Design the rotor of a microcentrifuge that runs at 11,500 rpm, anticlockwise from above. Heights are from its underside.

- Shaft: a cone from 12 mm at height 0 to 8 mm at height 12, then an M8 right-hand thread up to 25. A socket in its end takes a 3 mm hex key, which must be reachable from above to hold the shaft.
- Load: six flat tube holders, evenly spaced, dropped in from above. Each is 18.6 mm wide and 1.5 mm thick, with a half-round lower end centred at height 11.7. The inner face runs 20 mm from the axis.
- Tubes lie radially through the holders, tips outward at 58.5 mm radius. Their rims are 13 mm across, and the caps reach in to 17.6 mm.
- A full holder pulls outward with 500 N.
- Chamber: 146 mm across, floor 5 mm below, lid at height 75.5.
- If it bursts, it should carry little energy.
- Water, detergent, 70% ethanol.
- 1,500 a year.

Energy at a given speed goes with mass, and steel would store nearly three times as much. The rotor is therefore 7075-T6 aluminium, turned, milled, anodised and balanced. It is 55 mm across and 60 mm high, and the tubes stick out of it.

Six slots, 14 mm wide, pass the 13 mm rims. They end 10 mm from the axis, which leaves 4 mm of metal round the shaft bore. Between their round ends the webs neck down to 3 mm. A web carries about 1,000 N, half from the holders and half from its own metal: over 3 × 55 mm that is 6 MPa.

Each holder slides in a groove 19 mm wide and 1.7 mm deep, behind lips 2.5 mm wide. The groove's foot is round and carries the holder's round end. Countersinks at the top guide it in.

The cone centres the rotor, and the drive tightens the right-hand thread. A 3.6 mm hole down the middle lets the key through. The top is dished by 5 mm.

The part in FreeCAD (millimetres):

```python
"""Rotor."""

import FreeCAD as App
import Part
from FreeCAD import Vector
from math import radians, tan

SHAFT_D = 12
CONE_L = 12
SHAFT_THREAD = 8
ROTOR_R = 27.5
ROTOR_H = 60
ROTOR_LAND = 1.5
DISH_DEEP = 5
HUB_R = 10
PLACES, SLOT_W = 6, 14
GROOVE_R, GROOVE_W, GROOVE_T, GROOVE_Z = 19.9, 19, 1.7, 12  # the groove's section and foot
MOUTH_Y, MOUTH_Z, MOUTH_ANGLE = 7.8, 54.8, 60  # a countersink leads the holder into each side of its groove
THREAD_DEEP, CORE_D, CORE_DEEP = 28, 6.8, 32
KEY_HOLE = 3.6  # for the 3 mm key that holds the shaft while the rotor is turned on or off by hand

Z = Vector(0, 0, 1)


def turned(*profile):
    """A solid of revolution about z, from (radius, height) corners."""
    points = [Vector(r, 0, z) for r, z in profile]
    return Part.Face(Part.makePolygon(points + points[:1])).revolve(Vector(), Z, 360)


def channel(centre, along, width, length):
    """A face with a round foot about centre, running along a direction and as wide as width in y."""
    side = Vector(0, width / 2, 0)
    a, b = centre - side, centre + side
    foot = Part.Arc(b, centre - along * (width / 2), a).toShape()
    sides = Part.makePolygon([a, a + along * length, b + along * length, b])
    return Part.Face(Part.Wire([foot] + sides.Edges))


def around(shape):
    """Copies of a shape at all the places about z."""
    return [shape.rotated(Vector(), Z, 360 / PLACES * i) for i in range(PLACES)]


MOUTHS = []
for side in (1, -1):
    tip = Vector(GROOVE_R + GROOVE_T / 2, side * MOUTH_Y, MOUTH_Z)
    mouth = Part.makeCone(0, 7 * tan(radians(MOUTH_ANGLE / 2)), 7, tip)
    # The cone's seam faces the slot, so that it leaves no edge on the rotor
    MOUTHS += around(mouth.rotated(tip, Z, -90 * side))

floor, thread, core, key = ROTOR_H - DISH_DEEP, SHAFT_THREAD / 2, CORE_D / 2, KEY_HOLE / 2
rotor = turned((SHAFT_D / 2, 0), (ROTOR_R - 0.5, 0), (ROTOR_R, 0.5), (ROTOR_R, ROTOR_H - 0.5), (ROTOR_R - 0.5, ROTOR_H), (ROTOR_R - ROTOR_LAND, ROTOR_H),
               (HUB_R, floor), (key, floor), (key, CORE_DEEP + 0.6), (core, CORE_DEEP), (core, THREAD_DEEP), (thread, THREAD_DEEP), (thread, CONE_L))
rotor = rotor.cut(MOUTHS)

slot = channel(Vector(HUB_R + SLOT_W / 2, 0, 0), Vector(1, 0, 0), SLOT_W, ROTOR_R)
rotor = rotor.cut(around(slot.extrude(Vector(0, 0, ROTOR_H))))

# Grooves for the holders, open at the top and round at the foot
groove = channel(Vector(GROOVE_R, 0, GROOVE_Z), Z, GROOVE_W, ROTOR_H)
rotor = rotor.cut(around(groove.extrude(Vector(GROOVE_T, 0, 0))))

result = rotor.removeSplitter()
Part.show(result)
```
